A low steel angle on the floor shows fork trucks where a pallet's corner belongs. It is made of tube 60 wide and 80 high, lying on the floor. Three feet fix it.

- Each foot is welded to the tube's outer side, away from the pallet.
- One M12 floor anchor holds it. The anchor may end up 10 mm too near the tube or too far from it.
- A pallet may push with 1 kN at the tube's top, toward the foot.
- People walk past; no sharp corners.
- 360 a year.

The push tips the tube over its foot: 1 kN at 80 mm is 80 N m. The foot's weakest section is beside the anchor, where 66 mm of its width is left. In 8 mm plate that gives 114 MPa. A 5 mm plate would reach 290 and yield.

So it is 8 mm S235, laser-cut, 90 long and 80 wide. One end stays square for the weld to the tube. The outer corners have 20 mm radii, for the sake of ankles.

The anchor stands in a slot of 14 x 44 that runs away from the tube and takes an anchor up to 15 mm nearer or farther than its middle. The slot starts 28 mm from the tube, which leaves room for washer and spanner.

Along the slot, only clamping holds. At a friction of 0.15 the anchor must clamp with 6.7 kN if one foot takes the whole push. A harder knock can make the foot slip, and it has to be set again.

CAD program (CadQuery, mm):

```python
"""Locator foot."""

import cadquery as cq

LOCATOR_FOOT = (90, 80, 8)


def make_locator_foot():
    length, width, t = LOCATOR_FOOT
    return (
        cq.Workplane("XY")
        .box(length, width, t, centered=(False, True, False))
        .edges("|Z and >X")
        .fillet(20)
        .cut(
            cq.Workplane("XY")
            .center(length / 2 + 5, 0)
            .slot2D(44, 14)
            .extrude(t)
        )
    )


result = make_locator_foot()
```
